This hollow part turns with a robot joint's output. It clamps the gear's flexing cup and carries wires and an angle ring back through the motor. Distances run backward from the rear face of the output bearing's inner ring, in mm.

- Inner ring: bore 11, eight M4 threads on a 19.5 circle, for screws of class 12.9.
- The cup's bottom lies on it: 2.4 thick, bore 11, boss 27.2 across. Cup and ring must be centred on each other within 0.005 of play.
- The joint's peak torque of 45 N m passes from cup to ring.
- The motor's rotor, bore 11, spins round this part at 3,000 rpm from 18.5 backward. It is supported by a 10 × 15 × 4 ball bearing at 61.7 to 65.7.
- Angle ring: bore 10, 1.5 thick, bonded on, with its rear face at 72.9.
- Three wires, 4.2 across as a bundle, pass through a lining 0.4 thick and twist a full turn either way.

The yearly need is 3,000, two for each robot.

The torque goes from cup to ring by friction, and this part supplies the clamping flange. Eight M4 at 5 kN each and friction 0.15 give 8 × 5,000 × 0.15 × 0.00975 = 58.5 N m, above the 45 N m peak.

The flange is 27.2 mm across like the cup's boss, and only 2 thick. Under each 7 mm head, round a 4.3 mm hole, the pressure is 5,000 / 24 = 208 MPa. That is three quarters of the yield of 6061-T6, so the part is turned from the stronger 7075-T6.

In front, a 10.995 mm nose passes through the cup and 3 mm into the ring, and centres both.

The tube behind carries no joint torque. It is 10 mm outside with an 8 mm bore, which leaves 7.2 mm inside the lining for the wires and about 0.5 mm to the rotor. Its last 6 mm are slightly thinner, at 9.97: the ball bearing slides over them to its press fit, and the angle ring is bonded there.

CAD program (CadQuery, mm):

```python
"""Output shaft 17. z runs toward the output, and the rear face of the bearing's inner ring, from which the brief counts backward, lies at z = -14."""

import cadquery as cq

bearing_h = 14
tie_l = 45
stack = 14
turns = 3.5  # overhang of the windings
boss_d = 27.2  # of the flexspline, with its screws
cup_pcd = 19.5
cup_screw = 4
cup_count = 8

RING_FACE = -3.5
stator_z = RING_FACE - tie_l - 3
rear = stator_z - stack - turns - 0.5

RING_PRESS = 0.01
RING_GLUE = 0.03
CENTRE = 0.005  # play of the spigots that centre a strain wave set, which bears a run-out of 0.016
BOSS_T, BOSS_BORE, CLAMP_T = 2.4, 11, 2
TUBE_D = 10
TUBE_BORE = 8
BRAKE_FLANGE = 3
BOARD_T = 1.6
STANDOFF_L = 10
BOARD_Z = -BRAKE_FLANGE - STANDOFF_L - BOARD_T  # its rear face, from the rear of the stator support
CODE_T = 1.5
CHIP_H = 0.9
CODE_GAP = 0.4
CODE_BACK = CHIP_H + CODE_GAP + CODE_T  # from a board to the back of its ring
CLEAR = {2: 2.4, 2.5: 2.9, 3: 3.4, 4: 4.5, 5: 5.5, 6: 6.6}

rotor_end = rear + BOARD_Z + BOARD_T + CODE_BACK
tube_end = rear + BOARD_Z - CODE_BACK

clamp, nose = -bearing_h - BOSS_T, (BOSS_BORE - CENTRE) / 2

output_shaft_outline = [
    ((TUBE_D - RING_GLUE) / 2, tube_end),
    ((TUBE_D - RING_GLUE) / 2, rotor_end - 1),
    ((TUBE_D + RING_PRESS) / 2, rotor_end - 0.5),
    ((TUBE_D + RING_PRESS) / 2, clamp - CLAMP_T),
    (boss_d / 2, clamp - CLAMP_T),
    (boss_d / 2, clamp),
    (nose, clamp),
    (nose, 3 - bearing_h),
    (TUBE_BORE / 2, 3 - bearing_h),
    (TUBE_BORE / 2, tube_end),
]

shaft = (
    cq.Workplane("XZ")
    .polyline(output_shaft_outline)
    .close()
    .revolve(360, (0, 0, 0), (0, 1, 0))
)

# both mouths of the bore, both rims of the clamped flange, then the ends of the tube and the nose
shaft = shaft.edges(cq.selectors.RadiusNthSelector(0)).chamfer(0.4)
shaft = shaft.edges(cq.selectors.RadiusNthSelector(-1)).chamfer(0.2)
shaft = shaft.faces("<Z").edges(cq.selectors.RadiusNthSelector(-1)).chamfer(0.2)
shaft = shaft.faces(">Z").edges(cq.selectors.RadiusNthSelector(-1)).chamfer(0.3)

output_shaft_holes = (
    cq.Workplane("XY", origin=(0, 0, clamp + 0.5))
    .polarArray(cup_pcd / 2, 0, 360, cup_count)
    .circle((CLEAR[cup_screw] - 0.2) / 2)
    .extrude(-CLAMP_T - 0.6)
)

result = shaft.cut(output_shaft_holes)
```
